By pulling this lever backward with less than 60 N, one person must free a motor's spring brake: it draws two M5 screws back by 1.3 mm against 300 N in all, and then they stop hard. Measured from the shaft axis and the flat back of a 114 mm magnet, whose back edge has a 4 mm chamfer, the screws stand 46 mm to each side with 8 mm nuts, and two 6 mm pivot pins, 13 mm below the axis and 9 mm ahead of that back, reach 67 mm to each side. It must clear a 35 mm shaft seal, a cable 24 mm below the axis, three 8.5 mm screw heads at 47.5 mm radius (straight down, and 30° above horizontal at each side), a fan 30 mm behind, and a cowl of 70.2 mm inner radius, whose top slot is 9.2 mm wide and ends 11 mm behind the magnet; 10,000 a year, in dust and splashes.

The nuts bear on the yoke at their upper edge, 17 mm above the pins, and the middle of the grip is 133 mm above them. The hand force is 300 x 17 / 133 = 38 N before friction. A travel of 1.3 mm at the nuts becomes 6.4 mm at the cowl, within the 7 mm that the slot leaves behind the plate.

The lever is one stamping of 4 mm C45. Two ears bend forward round the magnet to the pins, 5 mm off its rim. The yoke passes over the shaft with a 36 mm opening and, between the ears, ends 9 mm below the axis, above the pins, so it tips away from the magnet and leaves cable and lower screw free. Beside the ears it reaches 20 mm below the axis and dips forward by 0.5 mm, for which the magnet's chamfer leaves room. Upright slots, 5.6 x 8 mm, let it tilt around the screws.

The neck narrows to 8 mm for the cowl's slot and sees 38 x 56 / 21.3 = 100 MPa. A 200 N jerk against the stop makes 530 MPa, which would bend soft C45, so it is hardened to 42 HRC, then zinc-coated.

The part in CadQuery (millimetres):

```python
"""Release lever: origin on the shaft axis at the magnet's back, y up, z backward."""

from math import cos, radians, sin, sqrt
import cadquery as cq


def polar(r, angle):
    return r * cos(radians(angle)), r * sin(radians(angle))


def ring_of(r, angles):
    return [polar(r, a) for a in angles]


PULLS = ring_of(46, (0, 180))
YOKE_T, BEND_R, ARM, EAR, EAR_X, PIVOT = 4, 6, (-9, 10), (-20, 10), 56, (13, 9)  # pivot: below the axis and the yoke's edge between the heels, which lifts off; ahead of the magnet's back
LEVER_W = 8
LEVER_BEND = 84
GRIP = 70
CRANK = 20
PIVOT_HOLE = 6.1


def make_yoke():
    """The flat of the yoke between its bends, with the lever along y."""
    arms = cq.Workplane("XY").rect(2 * EAR_X, 2 * ARM[1]).extrude(YOKE_T)
    stem = (
        cq.Workplane("XY")
        .polyline([(14, 0), (LEVER_W / 2, 64), (LEVER_W / 2, LEVER_BEND), (-LEVER_W / 2, LEVER_BEND), (-LEVER_W / 2, 64), (-14, 0)])
        .close()
        .extrude(YOKE_T)
    )
    below = cq.Workplane("XY").center(0, ARM[0] - 20).rect(3 * EAR_X, 40).extrude(YOKE_T)
    mouth = sqrt(18**2 - ARM[0] ** 2)
    bore = (
        cq.Workplane("XY")
        .moveTo(-mouth, ARM[0])
        .threePointArc((0, 18), (mouth, ARM[0]))
        .close()
        .extrude(YOKE_T)
    )
    heel = (
        cq.Workplane("XY")
        .polyline([(EAR_X - 5, ARM[0]), (EAR_X - 1, EAR[0]), (EAR_X, EAR[0]), (EAR_X, ARM[0])])
        .close()
        .extrude(YOKE_T)
    )
    slots = (
        cq.Workplane("XY")
        .pushPoints([(x, 0.7) for x, _ in PULLS])
        .slot2D(8, 5.6, 90)
        .extrude(YOKE_T)
    )
    return (
        cq.Workplane("XY")
        .circle(36)
        .extrude(YOKE_T)
        .union(arms)
        .union(stem)
        .cut(below)
        .cut(bore)
        .union(heel)
        .union(heel.mirror("YZ"))
        .edges("|Z")
        .filter(lambda e: e.Center().y < 50 and abs(e.Center().x) < EAR_X - 2)
        .fillet(3)
        .cut(slots)
    )


def make_ear():
    """An ear with its bend, forward from the end of the yoke's arm."""
    end = PIVOT[1] - BEND_R + 11
    bend = (
        cq.Workplane("YZ", origin=(EAR_X, 0, 0))
        .center((EAR[0] + EAR[1]) / 2, YOKE_T / 2)
        .rect(EAR[1] - EAR[0], YOKE_T)
        .revolve(90, (0, -BEND_R - YOKE_T / 2, 0), (1, -BEND_R - YOKE_T / 2, 0))
    )
    flap = (
        cq.Workplane("YZ", origin=(EAR_X + BEND_R, 0, -BEND_R))
        .polyline([(EAR[0], 0), (EAR[0], -end), (0, -end), (EAR[1], -4), (EAR[1], 0)])
        .close()
        .extrude(YOKE_T)
        .edges("|X and (not >Z)")
        .fillet(4)
    )
    pivot = (
        cq.Workplane("YZ", origin=(EAR_X, -PIVOT[0], -PIVOT[1]))
        .circle(PIVOT_HOLE / 2)
        .extrude(20)
    )
    return bend.union(flap).cut(pivot)


def make_grip():
    """The grip with its bend, cranked backward from the end of the lever."""
    axis_z = YOKE_T + BEND_R
    bend = (
        cq.Workplane("XZ", origin=(0, LEVER_BEND, 0))
        .center(0, YOKE_T / 2)
        .rect(LEVER_W, YOKE_T)
        .revolve(CRANK, (0, axis_z - YOKE_T / 2, 0), (1, axis_z - YOKE_T / 2, 0))
    )
    flap = (
        cq.Workplane("XY", origin=(0, LEVER_BEND, 0))
        .moveTo(-LEVER_W / 2, 0)
        .lineTo(LEVER_W / 2, 0)
        .lineTo(LEVER_W / 2, GRIP - LEVER_W / 2)
        .threePointArc((0, GRIP), (-LEVER_W / 2, GRIP - LEVER_W / 2))
        .close()
        .extrude(YOKE_T)
        .rotate((0, LEVER_BEND, axis_z), (1, LEVER_BEND, axis_z), CRANK)
    )
    return bend.union(flap)


ear = make_ear()
lever = make_yoke().union(ear).union(ear.mirror("YZ")).union(make_grip())

result = lever
```
